Inside a busway plug, a 2 kg circuit breaker of 152 x 105 mm must stand 14 mm off the back wall, so that its terminals meet the conductors. With the breaker's centre on the wall as datum (x along, z up), M5 studs stand at (±79, ±64), and the breaker's M4 screws come through at (±57, ±17.5), 5 mm beyond its base. The same part carries the upper pivot of the rocking bail that works the toggle: an M5 shoulder screw on a vertical axis at x = 0, 50.5 mm from the wall, seated at z = 75. A 150 N pull on the handle against a jammed breaker puts about 390 N on that pivot along x. Build 2,000 a year, for dry indoor use.

A hat section of 3 mm S355, laser-cut and bent to an inner radius of 3 mm, lifts the breaker by 14 mm and leaves 11 mm beneath for weld nuts on the M4 screws. The earth strap's studs and bolt head, which stand 10.5 mm off the wall there, clear it by 0.5 mm. Its feet are widened to 142 mm, so the stud nuts lie clear of the breaker and can be reached with it in place.

The bail's pivot grows from the same sheet as an ear 50 mm wide. Pan and breaker are then located together, and the bail's axis keeps its place relative to the toggle. The 5.2 mm hole lets the screw's shoulder seat on solid sheet.

The ear stands edge-on to the load and is stiff. The flat neck between breaker and ear is the weak spot and sets the sheet. In 1.5 mm DC01, 390 N at 37 mm would twist it with 14.4 N·m, or 3 x 14,400 / (50 x 1.5²) = 384 MPa in plain torsion, over twice the 160 MPa or so that this steel bears in shear at best. Ordinary switching loads it far less, but a full pull against a jammed breaker would bend such a pan. In 3 mm S355, 390 N at 38 mm gives 3 x 14,800 / (50 x 3²) = 99 MPa, against about 205 MPa at yield in shear. The jammed case still needs a test.

Through this sheet, M4 screws that end 5 mm beyond the breaker's base would reach only 2 mm into their 3.5 mm weld nuts. The plug's designer is therefore asked for screws 5 mm longer, M4 x 50 in place of M4 x 45. They fill the nuts and end 4 mm short of the wall.

The part in build123d (millimetres):

```python
"""Pan. A hat section under the breaker, with an ear for the bail's upper pivot. The origin is the brief's datum, but here y points up the wall and z out from it."""

from math import radians, tan
from build123d import *

THIN = 1.5  # the back wall
HEAVY, HEAVY_R = 3, 3  # the pan's own sheet, S355, and its inner bend radius
BEND_R = 1.5
M4_HOLE = 4.5
SEAT_HOLE = 5.2
KNEE_R = 12
POLE_PITCH = 35
BREAKER_SCREWS = [(x, s * POLE_PITCH / 2) for x in (57, -57) for s in (1, -1)]
PAN_L, PAN_W, PAN_H, PAN_FOOT, PAN_FOOT_W, PAN_EAR, PAN_EAR_W = 136, 106, 14, 19, 142, 75, 50
PAN_STUDS = [(x, z) for x in (79, -79) for z in (64, -64)]
BAIL_H = 52
BOTTOM = (Align.CENTER, Align.CENTER, Align.MIN)


def bent(points, thickness, radius=BEND_R, knee=None):
    """The section of a strip that is bent along a centre line; a knee has a wider radius."""
    here = Vector(points[0])
    with BuildLine(mode=Mode.PRIVATE) as centre:
        for corner, after in zip(points[1:], points[2:]):
            inward, outward = (Vector(corner) - here).normalized(), (Vector(after) - corner).normalized()
            setback = ((KNEE_R if corner == knee else radius) + thickness / 2) * tan(radians(inward.get_angle(outward) / 2))
            straight = Line(here, -inward * setback + corner)
            here = TangentArc(straight @ 1, outward * setback + corner, tangent=inward) @ 1
        Line(here, points[-1])
    left, right = (centre.wire().offset_2d(thickness / 2, side=side, closed=False) for side in (Side.LEFT, Side.RIGHT))
    ends = [Edge.make_line(left @ k, right.vertices().sort_by_distance(left @ k)[0]) for k in (0, 1)]
    return Face(Wire([*left.edges(), *right.edges(), *ends]))


top, ear, pivot = PAN_H - HEAVY / 2, PAN_EAR - HEAVY / 2, BAIL_H - THIN
half = [(PAN_L / 2 + PAN_FOOT, HEAVY / 2), (PAN_L / 2, HEAVY / 2), (PAN_L / 2, top)]
with BuildPart() as pan:
    with BuildSketch(Plane.XZ):
        add(bent(half + [(-x, h) for x, h in reversed(half)], HEAVY, HEAVY_R))
    extrude(amount=PAN_W / 2, both=True)
    with GridLocations(PAN_L + PAN_FOOT + 5, 0, 2, 1):  # the feet widen just beyond the bend
        Box(PAN_FOOT - 5, PAN_FOOT_W, HEAVY, align=BOTTOM)
    with BuildSketch(Plane.YZ):
        add(bent([(0, top), (ear, top), (ear, pivot + 12)], HEAVY, HEAVY_R))
    extrude(amount=PAN_EAR_W / 2, both=True)
    fillet(pan.edges().filter_by(Axis.Y).group_by(Axis.Z)[-1], 10)
    with Locations(BREAKER_SCREWS):
        Hole(M4_HOLE / 2)
    with Locations(PAN_STUDS):
        Hole(6 / 2)
    with Locations(Plane.XZ), Locations((0, pivot)):
        Hole(SEAT_HOLE / 2)

result = pan.part
```
